Three keys on top of a cleaning robot need one soft cover that keeps dust and drips away from the switches. Measured from the upper face of the switch board, under the middle key, the switches are 5 mm high and stand at x = -14, 0 and 14. The frame has a round seat at z = 5.4, 51.4 mm across and open to 41 mm inside; a cover panel lies over it from z = 6.45 to 8.5 with a hole of 46.6 mm. Light finger presses only, 100,000 pads a year.

One piece of silicone, pressed in a mould, gives the seal and the spring of all three keys. It needs no fasteners: a flange 51 mm across and 1.05 mm thick fills the gap between seat and panel, and is trapped there. A plain flange is exactly as thick as the gap, so nothing squeezes it, and one moulded 0.1 mm too thin lets drips creep round its edge to the switches. The flange's underside therefore has a half-round bead, 0.3 mm high and 0.6 mm wide, all round on a circle of 48.8 mm, where the panel presses it onto the seat. Under a flange 0.1 mm too thin, the bead is still squeezed by 0.3 - 0.1 = 0.2 mm. The silicone that it displaces, 0.14 mm² in section, has room in the 0.2 mm left free round the flange (0.2 x 1.05 = 0.21 mm²). The bead also pushes the panel up, so the panel's designer is asked to have the panel held down on the frame until its glue has set.

The face is 46 mm across, 0.3 mm clear of the panel all round, and ends 0.1 mm above the panel so that a finger finds it. A groove 0.8 mm deep round the middle key, 16 mm across, marks it by touch. It also thins the 2.2 mm disc to 1.4 mm there, but the groove is only 0.6 mm wide and hardly softens it. The middle key still moves more freely than its neighbours, because it lies farthest from the held edge.

Under the disc are three plungers, 3.5 mm across at their tips. They end at z = 5.15, which leaves 0.15 mm over the switches, so that the pad does not hold them pressed. The plungers widen by 3° toward the disc for easy release.

CAD program (build123d, mm):

```python
"""Key pad. Here z counts from the floor under the robot; the upper face of the switch board lies at z = 70.6."""

import math
from build123d import *

DRAFT = 0.6  # degrees, for bosses that are given no other; the plungers have 3
DECK_Z = 79
KEY_R = 23
POWER_KEY_R = 8
KEY_PITCH = 14
FRAME_TOP = 77
KEY_BOARD_Z = 69
BOARD = 1.6


def figure(*points, r=0):
    with BuildSketch() as sketch:
        Polygon(*points, align=None)
        if r:
            fillet(sketch.vertices(), r)
    return sketch.sketch


ALONG = {"z": (Plane.XY, 1), "x": (Plane.YZ, 1), "y": (Plane.XZ, -1)}


def pins(d, start, end, spots, draft=0.0, along="z"):
    """Round pins that have the diameter d at end, and widen toward start by the draft."""
    plane, way = ALONG[along]
    long = abs(end - start)
    feet = [Plane((*spot, start * way), z_dir=(0, 0, math.copysign(1, (end - start) * way))) for spot in spots]
    root = d / 2 + long * math.tan(math.radians(draft))
    return [plane * (Solid.make_cone(root, d / 2, long, foot) if draft else Solid.make_cylinder(d / 2, long, foot)) for foot in feet]


def turned(profile, start=0, end=360, at=(0, 0)):
    """A section (radius, height) swept about the upright axis between two bearings."""
    section = Plane.XZ * (figure(*profile) if isinstance(profile, list) else profile)
    return Pos(*at) * Rot(0, 0, start - 90) * revolve(section, Axis.Z, end - start, mode=Mode.PRIVATE)


def bosses(d, root, tip, spots=((0, 0),), draft=DRAFT, along="z"):
    add(pins(d, root, tip, spots, draft, along))


top = DECK_Z + 0.2
with BuildPart() as keys:
    add(turned([(0, FRAME_TOP), (KEY_R - 2, FRAME_TOP), (KEY_R - 2, FRAME_TOP - 1), (KEY_R + 2.5, FRAME_TOP - 1), (KEY_R + 2.5, FRAME_TOP + 0.05), (KEY_R, FRAME_TOP + 0.05),
                (KEY_R, top - 0.3), (KEY_R - 0.3, top), (POWER_KEY_R + 0.6, top), (POWER_KEY_R + 0.3, top - 0.8), (POWER_KEY_R, top), (0, top)]))
    bosses(3.5, FRAME_TOP, KEY_BOARD_Z + BOARD + 5.15, [(k * KEY_PITCH, 0) for k in (-1, 0, 1)], 3)  # plungers
    add(Solid.make_torus(KEY_R + 1.4, 0.3, Plane.XY.offset(FRAME_TOP - 1)))  # its lower half is the flange's sealing bead, drawn unsqueezed

result = keys.part
```
